- Carries a disc magnet, 4 mm across and 2 mm thick, on the lower end of a servo's steel output shaft, so that a sensor can read the angle.
- Shaft end: a central hole 3.0 mm across and 3.2 mm deep, opening downward.
- Sensor: its face lies 3.8 mm below the shaft's end, on the same axis. The magnet's face should stand 1 mm from it.
- The steel shaft must not short the magnet's field.
- Shaft and holder are lowered together through a bearing with a 6 mm bore, then through a 6.2 mm hole in the housing.
- It turns at about 70 rpm and carries no load but the magnet's weight.
- Dry, inside a sealed case.
- 2,000 a year.

The holder has to be non-magnetic and small enough to follow the shaft through its bearing. Free-cutting brass, turned, does both. Stem and body are cut in one holding so that they run true to each other.

The body is 2.8 mm long, which puts the magnet's face 1 mm above the sensor. The magnet takes 2 mm of that and leaves 0.8 mm of brass between it and the steel. At 5.4 mm across, the body passes the 6 mm bore with 0.3 mm a side and still has a wall of 0.65 mm round the magnet's pocket.

Both joints are bonded, since nothing pulls on them. The pocket is 4.1 mm across for a 0.05 mm film of adhesive. The stem is 2.96 mm across for a film of 0.02 mm. It is 2.5 mm long, which leaves 0.7 mm at the bottom of the hole for the surplus.

CAD program (FreeCAD, mm):

```python
"""Magnet holder. Keeps the magnet away from the steel shaft; origin at the magnet's face."""

import FreeCAD as App
import Part
from FreeCAD import Vector

LEAD_IN = 0.2  # chamfer on seats and spigots
GEAR_GAP, END_PLAY = 0.2, 0.1  # beside and above each wheel; along each shaft
BUSH_FLANGE_T = 0.2
WHEEL_1_T, WHEEL_2_T, WHEEL_3_T, OUTPUT_GEAR_T = 0.9, 1.4, 2.7, 4.8
CEILING_Z = 34.8
TRAIN_TOP_Z = CEILING_Z - BUSH_FLANGE_T - END_PLAY
WHEEL_3_Z = TRAIN_TOP_Z - WHEEL_3_T
OUTPUT_GEAR_Z = WHEEL_3_Z - GEAR_GAP - END_PLAY - OUTPUT_GEAR_T
WHEEL_2_Z = OUTPUT_GEAR_Z - GEAR_GAP - END_PLAY - WHEEL_2_T
WHEEL_1_Z = WHEEL_2_Z - GEAR_GAP - END_PLAY - WHEEL_1_T
DECK_Z = WHEEL_1_Z - BUSH_FLANGE_T
BEARING_W = 3.5
LOWER_BEARING_Z = DECK_Z - BEARING_W
HOLDER_STEM_D = 3
HOLDER_STEM_L = 2.5
HOLDER_D = 5.4
MAGNET_D, MAGNET_T, MAGNET_GAP = 4, 2, 1
GLUE_GAP, STEM_GLUE_GAP = 0.05, 0.02
BOARD_T = 1
POWER_BOARD_Z = 6.4
SPACER_L = 7
CONTROL_BOARD_Z = POWER_BOARD_Z + BOARD_T + SPACER_L
LEDGE_Z = CONTROL_BOARD_Z + BOARD_T
SENSOR_T = 0.9
MAGNET_Z = LEDGE_Z + SENSOR_T + MAGNET_GAP

length = LOWER_BEARING_Z - MAGNET_Z
stem = Part.makeCylinder(HOLDER_STEM_D / 2 - STEM_GLUE_GAP, HOLDER_STEM_L, Vector(0, 0, length))
holder = Part.makeCylinder(HOLDER_D / 2, length).fuse(stem).removeSplitter()
end_edges = [
    e for e in holder.Edges
    if e.CenterOfMass.z < 0.01 or e.CenterOfMass.z > length + HOLDER_STEM_L - 0.01
]
holder = holder.makeChamfer(LEAD_IN, end_edges)
holder = holder.cut(Part.makeCylinder(MAGNET_D / 2 + GLUE_GAP, MAGNET_T))

result = holder
Part.show(result)
```
